The back and two side walls of a rainproof 200 A panel carry its whole 21.9 kg on a house wall, in driving rain from -25 to 40 °C. Measured from the centre line, the outer back face and the lower edge, four 6 mm wall screws sit at x ±70, 45 and 815 mm up; M5 screws hold the interior at x ±91, 126.5 and 506.5 up, an M6 bonding screw enters at x -118, 498 up, brackets sit on both sides at 443 and above 830.5, a floor closes the bottom, hinges sit on the left, and a hood rests 887.5 up with a 1.5 mm skirt behind the back. Door flanges 365 mm apart pass outside the walls, the door's skin lies 127.5 mm forward, and conduits of 1/2 to 2-1/2 in enter below live bars that start 106.5 up; we need 60,000 a year.

Back and sides are one U of 1.5 mm galvanised sheet, 362 mm wide and 126.5 deep, so the rear corners have no seam to leak. At 60,000 a year it is stamped from coil and folded, then powder coated once the floor, hood, hinges and upper brackets are spot welded on, because coated sheet won't spot weld.

- **Wall bosses:** they stand 4.5 mm out, so the hood's 1.5 mm rear skirt clears the wall by 3 mm. The weight bears on the four screws with 215 / 4 / (6 × 1.5) = 6 MPa.
- **Top flanges:** the sides turn inward at 887.5 mm and give the hood a surface to be spot welded to.
- **Threads:** collars drawn 1.4 mm inward give 2.9 mm of thread, where the bare sheet would give an M5 screw less than two turns. All five are masked from the powder: the M6 one bonds the enclosure to earth, and a coated thread could leave the box live after a fault.
- **Knockouts:** the left wall nests five sizes, 1/2 to 2-1/2 in without 3/4 and 1-1/4. Each ring is tipped 0.9° about a single tie, alternately in and out, so it stays wedged in the next.
- **Dimples:** 0.5 mm high, they locate the floor and upper brackets for welding.

The part in CadQuery (millimetres):

```python
"""Wrapper."""

import cadquery as cq

T = 1.5  # steel sheet, and its inside bend radius
BEND = 2 * T
BOX_W, BOX_D, BOX_H = 362, 126.5, 887.5
INNER = BOX_W / 2 - T
LAP = 16  # weld and door flanges
KO_STEP, DIMPLE_D, DIMPLE_H = 1.2, 4, 0.5  # a knockout is sheared through but for one small tie; the cut has no width and is drawn shut
KO = {0.5: 22.2, 0.75: 28.2, 1: 34.9, 1.5: 50.4, 2: 62.7, 2.5: 75.4}  # UL 50 knockouts, by the conduit's trade size in inches
SIDE_KO = (-47.5, 62.5)  # below the live bars
SIDE_KOS = {-1: 0.5, 1: 2}  # left, inside the rings
KO_RINGS = (2.5, 2, 1.5, 1)
KO_TIP = 0.9
BACK_KOS = [(-120, 45, 1), (0, 55, 2), (120, 45, 1)]
LOW_DIMPLES, HIGH_DIMPLES = [(-16.5, 6.5), (-95.5, 6.5)], [(-87, 828.5), (-96, 828.5)]  # they locate what is welded in
WALL_BOSSES, WALL_BOSS_D, WALL_BOSS_H, WALL_HOLE = [(x, z) for x in (-70, 70) for z in (45, 815)], 18, 4.5, 7
COLLAR_H = 1.4  # tapped collars
RIVET_Y, RIVET_Z, RIVET_PITCH = -75.5, 443, 13.4
PITCH, ROW_1 = 25.4, 126  # one-inch plug-in breakers
ROWS = [ROW_1 + i * PITCH for i in range(16)]
RAIL_SCREW_X = 91
RAIL_Y = (ROWS[0] + ROWS[-1]) / 2
RAIL_MOUNT = 190
BAR_X = 118
BOND_Y = 498
MOUNTS = [(i * RAIL_SCREW_X, RAIL_Y + j * RAIL_MOUNT) for i in (-1, 1) for j in (-1, 1)]


def half_shear(body, plane, d, h):
    """A disc sheared part way up through the sheet under the plane."""
    disc = cq.Workplane(plane).circle(d / 2).extrude(h)
    return body.union(disc).cut(disc.translate(plane.zDir * -T))


def emboss(body, u, v, d, h, hole):
    """A pierced boss with walls at 45 degrees, raised from the back sheet."""
    cone = cq.Workplane(obj=cq.Solid.makeCone(d / 2 + h, d / 2, h, cq.Vector(u, 0, v), cq.Vector(0, 1, 0)))
    pierce = cq.Workplane("XZ").center(u, v).circle(hole / 2).extrude(-h)
    return body.union(cone).cut(cone.translate((0, -T, 0))).cut(pierce)


def collar(body, points, thread):
    """Tapped collars, drawn up from the back sheet."""
    back = cq.Workplane("XZ", origin=(0, -T, 0)).pushPoints(points)
    return body.union(back.circle((thread + T) / 2).extrude(COLLAR_H)).cut(
        back.circle(thread / 2).extrude(T, both=True)
    )


x, top = BOX_W / 2 - T / 2, BOX_H - T / 2
wrapper = (
    cq.Workplane("XY")
    .moveTo(-BOX_W / 2, -BOX_D)
    .lineTo(-BOX_W / 2, -BEND)
    .tangentArcPoint((BEND, BEND))
    .lineTo(BOX_W / 2 - BEND, 0)
    .tangentArcPoint((BEND, -BEND))
    .lineTo(BOX_W / 2, -BOX_D)
    .lineTo(INNER, -BOX_D)
    .lineTo(INNER, -BEND)
    .tangentArcPoint((-T, T))
    .lineTo(-INNER + T, -T)
    .tangentArcPoint((-T, -T))
    .lineTo(-INNER, -BOX_D)
    .close()
    .extrude(BOX_H - BEND - T)
)

# carries the hood
flange = (
    cq.Workplane("XZ", origin=(0, -2 * BEND, 0))
    .moveTo(BOX_W / 2, top - LAP)
    .lineTo(BOX_W / 2, BOX_H - BEND)
    .tangentArcPoint((-BEND, BEND))
    .lineTo(x - LAP, BOX_H)
    .lineTo(x - LAP, BOX_H - T)
    .lineTo(INNER - T, BOX_H - T)
    .tangentArcPoint((T, -T))
    .lineTo(INNER, top - LAP)
    .close()
    .extrude(BOX_D - 2 * BEND)
)
wrapper = wrapper.union(flange).union(flange.mirror("YZ"))

for s, size in SIDE_KOS.items():
    place = cq.Plane((s * INNER, *SIDE_KO), (0, 1, 0), (-s, 0, 0))
    if s < 0:
        for i, ring_size in enumerate(KO_RINGS):  # sheared, and tipped in and out by turns about staggered ties
            r = KO[ring_size] / 2
            wrapper = wrapper.cut(cq.Workplane(place).circle(r).extrude(1.5 * T, both=True))
            place = cq.Plane(
                place.location
                * cq.Location((0, r, 0))
                * cq.Location((0, 0, 0), (1, 0, 0), KO_TIP if i % 2 else -KO_TIP)
                * cq.Location((0, -r, 0))
                * cq.Location((0, 0, 0), (0, 0, 1), -90)
            )
            wrapper = wrapper.union(cq.Workplane(place).circle(r + 0.04).extrude(-T))
    wrapper = half_shear(wrapper, place, KO[size], KO_STEP)
    for at in LOW_DIMPLES + HIGH_DIMPLES:
        wrapper = half_shear(wrapper, cq.Plane((s * INNER, *at), (0, 1, 0), (-s, 0, 0)), DIMPLE_D, DIMPLE_H)

wrapper = wrapper.cut(
    cq.Workplane("YZ", origin=(0, RIVET_Y, RIVET_Z))
    .rarray(1, RIVET_PITCH, 1, 2)
    .circle(2.05)
    .extrude(BOX_W, both=True)
)

for u, v, size in BACK_KOS:
    wrapper = half_shear(wrapper, cq.Plane((u, -T, v), (1, 0, 0), (0, -1, 0)), KO[size], KO_STEP)
wrapper = collar(wrapper, MOUNTS, 5)
wrapper = collar(wrapper, [(-BAR_X, BOND_Y)], 6)
for u, v in WALL_BOSSES:
    wrapper = emboss(wrapper, u, v, WALL_BOSS_D, WALL_BOSS_H, WALL_HOLE)

result = wrapper
```
